Under each leg of a motion platform, two cast bearing blocks need a firm seat on a 10 mm steel base plate, and this part provides it. From its centre (outward, sideways), the blocks' feet, 127 × 38 mm, lie at (0, ±58). They take M10 × 30 bolts at (±47.5, ±58), which have 14 mm left below washer and foot, and 6 mm dowels at (57, 70) and (57, −46) that set the hinge axis. M12 floor anchors with 24 mm washers pass at (0, ±95). The base ends 72 mm outward, where it is 226 mm wide. Each leg presses with up to 4 kN and is knocked about in transport. 450 are needed a year.

A 10 mm base alone would waste part of the bolts: 14 mm of each M10 is left for thread. A 6 mm pad welded on top makes 16 mm, so the whole length can engage. S235 welds to the base, and a laser-cut flat is all the shape needed.

The pad is 136 × 216 mm. It carries the full 127 mm of both feet, and its ends reach 13 mm past the anchor centres, enough for a 24 mm washer. Outward it stops 4 mm short of the base's edge, and at the sides 5 mm short, which leaves a ledge for the weld.

Bolt threads and dowel holes are tapped and reamed through pad and base together after welding, so weld distortion cannot shift the hinge axis. The anchor holes are 13 mm.

CAD program (OpenSCAD, mm):

```openscad
// Bearing pad.

$fn = 96;

base_corner = 3;
pad_l = 136;
pad_w = 216;
pad_t = 6;
anchor_d = 13;  // for two M12 floor anchors, which the platform needs at each leg under a rider or any tall load
anchor_y = 95;
block_bolts = 95;
block_m = 10;
block_y = 58;  // each side of the leg
dowel_d = 6;
dowel_at = [57, 12];
eps = 0.01;

// The four corners of a centred hole pattern.
function grid(width, depth) =
    [for (a = [-1, 1], b = [-1, 1]) [a * width / 2, b * depth / 2]];

block_holes = grid(block_bolts, 2 * block_y);
dowels = [for (side = [-1, 1]) [dowel_at[0], dowel_at[1] + side * block_y]];
anchors = [for (side = [-1, 1]) [0, side * anchor_y]];

module holes(d, places) {
    for (p = places)
        translate([p[0], p[1], -eps])
            cylinder(d = d, h = pad_t + 2 * eps);
}

difference() {
    linear_extrude(pad_t)
        offset(r = base_corner)
            square([pad_l - 2 * base_corner, pad_w - 2 * base_corner], center = true);
    holes(anchor_d, anchors);
    // tapped and reamed through pad and base once they are welded
    holes(block_m, block_holes);
    holes(dowel_d, dowels);
}
```
